Round a machine's body runs a rim of 4 mm sheet in two halves, which meet at the middle of the tail with a 1 mm gap. A removable tail cover stands over the joint. This part belongs to the cover: it locates it on the rim and holds the two halves in line.

Datum: the rim's top edge, at the joint.
- It lies against the rim's flat inner face.
- The cover's lower lip lies 0.5 mm above the rim's top and ends 8 mm inside the rim's inner face.
- Each half of the rim has a clearance hole for an M8 screw, 25 mm from the joint and 40 mm down. Screws enter from outside; nobody can reach behind.
- The cover with its cooler weighs about 25 kg and is also held at its front.
- Vibration, dust, rain.
- 60 a year.

Since nobody can hold a nut behind the rim, the threads must be in this piece. That sets its thickness: 8 mm of mild steel gives an M8 screw a full diameter of thread, and it fills the space between the rim's face and the end of the lip. It can then be welded under the lip and hang down inside the rim.

It is a plain rectangle, 90 mm wide and 58.5 mm high. The two holes sit 50 mm apart, one in each half of the rim, with 20 mm from each centre to the bar's end and 18 mm to its lower edge. When both screws are tight, the halves are pulled against one flat face and can't step at the joint.

The cooler sits at the tail, so nearly all of the 25 kg, about 250 N, comes on these two M8 screws and little on the cover's front. That is still slight, so S235 is ample. The blank is laser-cut, then drilled and tapped in a jig to match the rim.

The part in build123d (millimetres):

```python
"""Tail bar. Hangs inside the rim, and joins its halves.

X counts from the joint and Y from the ground: the rim's top edge is at y = 710. z = 0 is the middle of the thickness.
"""

import math
from build123d import *

def sin(angle):
    return math.sin(math.radians(angle))


def cos(angle):
    return math.cos(math.radians(angle))


def polar(start, length, angle):
    return start[0] + length * cos(angle), start[1] + length * sin(angle)


def heading(a, b):
    return math.degrees(math.atan2(b[1] - a[1], b[0] - a[0]))


RIM_TOP = 710
SEAM = 0.5
TAB_SCREWS = {"side": (130, -220), "tail": (25,)}
TAB_Z = 670
TAB_T = 8
TAB_DOWN = 58
TAIL_BAR_HALF = 45


def outline(circles):
    """The face that a belt round the circles encloses."""
    circles = [(*c, 0)[:3] for c in circles]
    runs = []
    for a, b in zip(circles, circles[1:] + circles[:1]):
        side = heading(a, b) - math.degrees(math.acos((a[2] - b[2]) / math.dist(a[:2], b[:2])))
        runs.append((polar(a, a[2], side), polar(b, b[2], side)))
    with BuildSketch() as sketch:
        with BuildLine():
            for k, (start, end) in enumerate(runs):
                Line(start, end)
                following = runs[(k + 1) % len(runs)][0]
                if math.dist(end, following) > 1e-6:
                    TangentArc(end, following, tangent=Vector(end) - Vector(start))
        make_face()
    return sketch.sketch


def plate(circles, thickness, *holes):
    """A flat plate about z = 0; each further argument is (diameter, places)."""
    with BuildPart() as flat:
        extrude(outline(circles), thickness / 2, both=True)
        for diameter, places in holes:
            with Locations(*places):
                Hole(diameter / 2)
    return flat.part


def oblong(x0, x1, y0, y1, r=0):
    return [(x0 + r, y0 + r, r), (x1 - r, y0 + r, r), (x1 - r, y1 - r, r), (x0 + r, y1 - r, r)]


TAIL_LOW = RIM_TOP + SEAM

result = plate(oblong(-TAIL_BAR_HALF, TAIL_BAR_HALF, RIM_TOP - TAB_DOWN, TAIL_LOW), TAB_T, (8, [(side * y, TAB_Z) for y in TAB_SCREWS["tail"] for side in (-1, 1)]))
```
